- Keeps a coil's end turns off the end of a steel stator tooth.
- Tooth: 7 mm wide with parallel sides; its flat end is the datum.
- Coil: already in place. Its end turns are half circles of 3.9 mm inside radius, centred 2 mm beyond the tooth's end. It reaches from 40 to 57.4 mm from the motor's axis.
- Slot liners: 0.25 mm paper on both sides of the tooth, inside the coil. They stand out 2 mm beyond the tooth's end, 7 mm apart.
- Way in: from the stator's bore, sliding outward between tooth and coil.
- Afterwards the stator is filled with epoxy, which must reach all hollows.
- Copper up to about 160 °C for short times; up to 218 V peak.
- No load but the coil's own pressure.
- Two per tooth, 18 teeth, 1,500 motors: 54,000 a year.

The space left by tooth and coil is a half-round tunnel, so the cap is an arch that fills it: 7 mm wide like the tooth, 5.5 mm high, with a top radius of 3.5 mm. That leaves 0.4 mm to the wire, and resin fills it later. Along the straight sides the liners take up 0.25 mm of this: there the cap has no play and slides along the paper, which can give way by 0.15 mm on each side before it meets the wire. So the paper is rubbed, not the enamel. But the cap's ends are drawn square and just as wide as the gap between the papers: a little off centre, the leading end strikes a paper's edge and can crumple it. The upright corners at both ends must get a bevel, 0.3 mm across and 1 mm along, which still leaves the mould freely. At its feet it is as long as the coil is high, 17.4 mm, so every turn lies over it.

At 54,000 a year it is injection-moulded. PPS with 40% glass keeps its shape at 160 °C. The wall is 1.2 mm all round instead of a solid bar, so it cools evenly, and the tunnel is open at both ends for the epoxy.

The mould parts on the feet. The end faces have 1.5° of draft; the straight sides are only 2 mm high.

The part in build123d (millimetres):

```python
"""Tooth cap. An arch that is pushed in from the bore, between a tooth's end and the coil's end turns."""

from build123d import *

TOOTH_W = 7
LINER_OVER = 2
WIRE_T = 0.65
WIRE_PITCH = 0.86
TURNS = 20
COIL_FROM = 40.3
COIL_TO = COIL_FROM + (TURNS - 0.5) * WIRE_PITCH
COIL_H = COIL_TO - COIL_FROM + WIRE_T
CAP_WALL = 1.2
DRAFT_IN = 1.5


def cap_body(r):
    """A round-topped bar along x, drafted at both ends."""
    top = LINER_OVER + TOOTH_W / 2
    with BuildPart() as bar:
        with BuildSketch(Plane.YZ):
            Rectangle(2 * r, LINER_OVER, align=(Align.CENTER, Align.MIN))
            with Locations((0, LINER_OVER)):
                Circle(r)
            Rectangle(2 * r, r, align=(Align.CENTER, Align.MAX), mode=Mode.SUBTRACT)
        extrude(amount=COIL_H, both=True)
        with BuildSketch(Plane.XZ):
            Trapezoid(COIL_H, top + 1, 90 - DRAFT_IN, align=(Align.CENTER, Align.MIN))
        extrude(amount=TOOTH_W, both=True, mode=Mode.INTERSECT)
    return bar.part


with BuildPart() as cap:
    add(cap_body(TOOTH_W / 2))
    add(cap_body(TOOTH_W / 2 - CAP_WALL), mode=Mode.SUBTRACT)

result = cap.part
```
